Please design the plug that closes the oil filling and draining holes of a vacuum pump. Each pump has two, one facing up and one facing down, so we need 300 a year.

The plug screws into a round steel boss, 38 mm across. Taking the boss's outer face as datum, there is a recess of 32.6 mm diameter and 2.7 mm depth, and below it an M20 x 1.5 thread that runs on to 38 mm. The seal is an FKM O-ring, 23.4 mm inside with a 3.53 mm cord, lying in the recess. The boss has nothing that would keep the ring from being drawn inward.

Inside is high vacuum, or silicone oil at up to 240 °C; outside is the atmosphere. The plug must come to a definite stop, so that the squeeze on the ring doesn't depend on the fitter. It is undone with an ordinary spanner, usually once a year.

The seal decides this plug: a set squeeze, and support for the O-ring on its inner side, since the atmosphere pushes it toward the vacuum. It is turned from mild steel hexagon bar, so the spanner flats come with the stock.

Under the head is a collar of 23.4 mm, the ring's own inside diameter, which backs the ring. At 2.4 mm high it stays 0.3 mm off the floor of the recess, so the head lands on the boss's face first. The ring is then squeezed from 3.53 to 2.7 mm, or 24%.

The ring's material has to differ from the brief's. FKM lasts at up to about 200 °C, and the oil can be 40 °C hotter; at that heat the ring would harden and let air in. The pump's designer is therefore asked to order the ring in perfluoroelastomer, in a grade rated for at least 260 °C and the same 23.4 x 3.53 mm size. It costs many times as much as FKM, which will do only if the boss, measured beside the ring with the pump fully hot, stays below 200 °C. Perfluoroelastomer grows by about a fifth in volume on the way to 240 °C, so the ring fills about 91% of the recess round the collar when hot, against 76% cold, and still has room. The plug is the same for either ring.

The head is 36 mm across flats and 12 mm high. It covers the 32.6 mm recess with about 1.3 mm of land at the flats. A 32 mm hexagon would leave the recess open there.

Below the collar a relief, 3.15 mm wide, lets the threading tool run out. The M20 x 1.5 thread ends 26 mm under the head, with a chamfer to start it. The outside is painted.

The model, in build123d:

```python
"""Oil plug."""

from build123d import *

PLUG_AF, PLUG_HEAD, PLUG_M, PLUG_L, PLUG_COLLAR = 36, 12, 20, 26, (23.4, 2.4)  # O-ring 213, perfluoroelastomer, on the collar
RELIEF_W = 3.15
RELIEF_DEEP = 1.15
UP = (Align.CENTER, Align.CENTER, Align.MIN)


def turned(*outline):
    """A solid of revolution about z from its corners (r, z)."""
    with BuildPart() as piece:
        with BuildSketch(Plane.XZ):
            Polygon(*outline, align=None)
        revolve(axis=Axis.Z)
    return piece.part


def ring(outside, inside, height):
    with BuildPart() as piece:
        Cylinder(outside / 2, height, align=UP)
        Hole(inside / 2)
    return piece.part


def hex_chamfer(flats):
    """The cone that takes off a hexagon's corners: radius, and depth from the face."""
    return [(0.49 * flats, 0), (0.59 * flats, 0.06 * flats)]


def hexagon(flats, low, high):
    cone = hex_chamfer(flats)
    with BuildPart() as piece:
        with BuildSketch(Plane.XY.offset(low)):
            RegularPolygon(flats / 2, 6, major_radius=False)
        extrude(amount=high - low)
        add(turned((0, low), *[(r, low + z) for r, z in cone], *[(r, high - z) for r, z in cone[::-1]], (0, high)), mode=Mode.INTERSECT)
    return piece.part


r, (collar, high) = PLUG_M / 2, PLUG_COLLAR
with BuildPart() as plug:
    add(hexagon(PLUG_AF, 0, PLUG_HEAD))
    add(turned((0, 0), (collar / 2, 0), (collar / 2, -high), (r, -high), (r, 1 - PLUG_L), (r - 1, -PLUG_L), (0, -PLUG_L)))
    with Locations((0, 0, -high - RELIEF_W)):
        add(ring(collar, PLUG_M - 2 * RELIEF_DEEP, RELIEF_W), mode=Mode.SUBTRACT)

result = plug.part
```
